Three of these hold two liners of a multi-tool at a fixed distance, and carry parts between them.

- Liners: 1.2 mm thick, inner faces 9.69 mm apart. Each has a 2.7 mm hole with a 90° countersink on its outer face, opening to 3.9 mm.
- Nothing may stand out of the outer faces, where other parts lie flat.
- Between the liners, spring eyes of 3.6 mm hang on one rivet. Three springs bend over another, each pressing with up to 480 N, spread along its length: 1,440 N in all. Folded jaws rest on the third.
- The joint must have no play, since play would slacken the springs.
- Damp and oil.
- 180,000 a year.

The spacing comes from two shoulders 9.69 mm apart, so no separate spacers are needed. The shank between them is 3.46 mm thick and slips into the 3.6 mm eyes.

The rivet that the springs bend over decides the strength. With both ends held firmly, the moment is 1,440 x 9.69 / 12 = 1,163 N mm, and the shank sees about 285 MPa. But this moment is greatest at the ends, where the 2.7 mm tails would see about 600 MPa if they bore it alone. They may yield and let the ends tilt, so the shank must be able to bear half as much again, about 430 MPa in its middle. Both tails are spun into their countersinks, where they fill the holes and end flush.

The material is 304 stainless, soft enough to spin. Extruding the shank from 3.7 mm wire hardens it to a yield that I estimate at 450 MPa, to be confirmed on samples. That leaves the shank less than 5% in hand. The samples must also show that the tails stay tight as the springs load them again and again.

The part in CadQuery (millimetres):

```python
"""Rivet."""

import cadquery as cq

LEAF_T = 1.2
JAW_T = 6.2
ARM_T = 3.4
SIDE = 0.03
INNER = JAW_T + ARM_T + 3 * SIDE  # the room for pliers and tail tools
RIVET_D, RIVET_TAIL_D, RIVET_SINK, RIVET_PLAY = 3.5, 2.7, 0.6, 0.04


def revolved(profile):
    return cq.Workplane("XZ").polyline(profile).close().revolve(360, (0, 0), (0, 1))


def rivet_profile(tail):
    """Two shoulders space the liners, and both tails are spun flush, so that they fill their holes."""
    end = [((RIVET_D - RIVET_PLAY) / 2, 0), *tail]
    return [*((x, -z) for x, z in end[::-1]), *((x, INNER + z) for x, z in end)]


r = RIVET_TAIL_D / 2

result = revolved(rivet_profile([(r, 0), (r, LEAF_T - RIVET_SINK), (r + RIVET_SINK, LEAF_T), (0, LEAF_T)]))
```
